Two water tanks of a scrubbing robot stand on this part, which spans its side walls. Datum: its top face, on the centre line, under the front tank's middle; y rearward, in mm.

1. Walls: inner faces at x ±227; M6 screws at y -44, 111 and 311, z -23.
2. Tanks: 430 by 204, centred at y 0 and 214, each on three pads 6 high and 40 wide, at x -88, 0 and 88. Sumps 72 across hang 18 below them at (150, 0) and (-150, 214), and a pipe's foot 72 across hangs 15 below at (150, 214). All three may stray by 4.
3. The sump at (-150, 214) has an outlet elbow, 38 wide, that reaches 68 rearward and goes in from above.
4. Below: a battery, x ±84, y 86 to 346, top at z -12.
5. A fan hangs from M6 screws at x 115 and 185, y 144 and 284.
6. M5 spacers for the rear skin: x -110, 76 and 184, z 20, on a face at y 353.
7. Water load 300 N; 200 a year.
8. A rib of 3 mm steel sheet, 442 long and 35 high, tapering to 15 at its ends, is welded on the top face at y 107, between the tanks.

The battery leaves 12 mm under the top face, so no beam fits below the middle. The stiffness has to stand up beside the tanks instead. I fold 3 mm S235 sheet: front and rear edges turn up by 35 mm, and the sides turn down by 35 mm against the walls, outside the battery.

Over the 454 mm between the walls, 300 N on three pads makes 150 × 227 − 100 × 88 = 25,250 N·mm, or 25 N·m. A full front tank stands between the front lip and the rib. These two have 2 × 3 × 35²/6 = 1,225 mm³, so they see 21 MPa. The front lip also stops the front tank after 4 mm, and the rear one takes the skin's spacers.

The holes for the sumps and the pipe's foot are 80 mm wide, for 4 mm of stray all round. A slot 48 mm wide runs on from the one with the elbow, so that this can pass. Riveted bushes give the wall screws their threads. Laser cutting makes the large openings without a tool.

CAD program (build123d, mm):

```python
"""Shelf. Its sides turn down to the walls; its ends turn up, and carry the tanks across the span with the rib. The brief's datum lies at (0, -66, 500) here."""

from build123d import *

REAR_POST_X = -110
DOCK_X = 130
DOCK_Z = 520
DOCK_W = 90
FRAME_T = 3
FRAME_FLANGE = 35
WALL_X = 230
SHELF_TOP, SHELF_Y, SHELF_SCREWS = 500, (-140, 270), [(y, 477) for y in (-110, 45, 245)]
SHELF_LIP_X, SHELF_LIP_Y = 212, (-169, 281)
SHELF_BACK = SHELF_LIP_Y[1] + 2 * FRAME_T
CLEAR = {3: 3.4, 4: 4.5, 5: 5.5, 6: 6.6, 8: 9}  # ISO 273 medium
RIVET_BUSH = {4: (7, 9.5, 3.8), 5: (8.4, 11, 4.4), 6: (9.7, 12.5, 5.7)}  # hole, body, its height
CLEAN_Y = -66
DIRTY_Y = 148
SUMP_X = 150
SUMP_D = 72
TANK_PLAY = 4
DRAIN_TAIL = (28, 68)
DRAIN_X = -SUMP_X
FAN_MOUNTS = [(x, y) for x in (-35, 35) for y in (-70, 70)]
X, Y, Z = Vector(1, 0, 0), Vector(0, 1, 0), Vector(0, 0, 1)
SIDES = (-1, 1)
CUT = Mode.SUBTRACT


def level(z):
    """Sketch plane in x and y, facing up."""
    return Plane.XY.offset(z)


def across(y):
    """Sketch plane in x and z, facing forward."""
    return Plane.XZ.offset(-y)


def along(x):
    """Sketch plane in y and z, facing +x."""
    return Plane.YZ.offset(x)


def both_sides(points):
    """A half outline, completed by its mirror image."""
    return [*points, *[(-u, v) for u, v in reversed(points)]]


def corners(u0, u1, v0, v1):
    return [(u0, v0), (u1, v0), (u1, v1), (u0, v1)]


def outline(points, radius=0, grow=0):
    """A polygon sketch, grown all round, with rounded corners."""
    area = sum(a[0] * b[1] - b[0] * a[1] for a, b in zip(points, [*points[1:], points[0]]))
    with BuildSketch(mode=Mode.PRIVATE) as sketch:
        Polygon(*(points if area > 0 else points[::-1]), align=None)
        if grow:
            offset(amount=grow, kind=Kind.INTERSECTION)
        if radius:
            fillet(sketch.vertices(), radius)
    return sketch.sketch


def pad(plane, points, depth, radius=0, mode=Mode.ADD):
    """Extrudes an outline from a plane."""
    extrude(plane * outline(points, radius), amount=depth, dir=plane.z_dir, mode=mode)


def bosses(plane, points, diameter, depth, mode=Mode.ADD):
    with BuildSketch(plane, mode=Mode.PRIVATE) as sketch:
        with Locations(*points):
            Circle(diameter / 2)
    extrude(sketch.sketch, amount=depth, dir=plane.z_dir, mode=mode)


def holes(plane, points, diameter, depth):
    bosses(plane, points, diameter, depth, CUT)


def flange(middle, out, up, width, height, t, radius=None):
    """A square bend on a plate's edge, of inner radius t unless given. middle lies on the edge, on the face that the flange rises from."""
    plane, r = Plane(middle, x_dir=out, z_dir=out.cross(up)), radius or t
    with BuildSketch(plane, mode=Mode.PRIVATE) as section:
        with BuildLine():
            CenterArc((0, r), r, -90, 90)
            CenterArc((0, r), r + t, -90, 90)
            Line((0, 0), (0, -t))
            Polyline((r, r), (r, height), (r + t, height), (r + t, r))
        make_face()
    extrude(section.sketch, amount=width / 2, both=True)


DOCK_SCREWS = [(DOCK_X + s * (DOCK_W / 2 + 9), DOCK_Z) for s in SIDES]
REAR_POSTS = [*DOCK_SCREWS, (REAR_POST_X, DOCK_Z)]
FAN_STUDS = [(SUMP_X + x, DIRTY_Y + y) for x, y in FAN_MOUNTS]
INNER_X = WALL_X - 3 * FRAME_T
BUSH_HOLE = {size: hole for size, (hole, _, _) in RIVET_BUSH.items()}

top = level(SHELF_TOP)
with BuildPart() as shelf:
    pad(top, both_sides([(SHELF_LIP_X, SHELF_LIP_Y[0]), (INNER_X, SHELF_Y[0]), (INNER_X, SHELF_Y[1]), (SHELF_LIP_X, SHELF_LIP_Y[1])]), -FRAME_T)
    for s, y in zip(SIDES, SHELF_LIP_Y):
        flange((s * INNER_X, sum(SHELF_Y) / 2, SHELF_TOP - FRAME_T), X * s, -Z, SHELF_Y[1] - SHELF_Y[0], FRAME_FLANGE, FRAME_T)
        flange((0, y, SHELF_TOP), Y * s, Z, 2 * SHELF_LIP_X, FRAME_FLANGE, FRAME_T)
    holes(along(-WALL_X), SHELF_SCREWS, BUSH_HOLE[6], 2 * WALL_X)
    holes(across(SHELF_BACK), REAR_POSTS, BUSH_HOLE[5], FRAME_T)
    holes(top, [(SUMP_X, CLEAN_Y), (SUMP_X, DIRTY_Y), (DRAIN_X, DIRTY_Y)], SUMP_D + 2 * TANK_PLAY, -FRAME_T)
    pad(top, corners(DRAIN_X - 24, DRAIN_X + 24, DIRTY_Y, DIRTY_Y + DRAIN_TAIL[1] + 8), -FRAME_T, 6, CUT)  # the drain elbow goes down through here
    holes(top, FAN_STUDS, CLEAR[6], -FRAME_T)

result = shelf.part
```
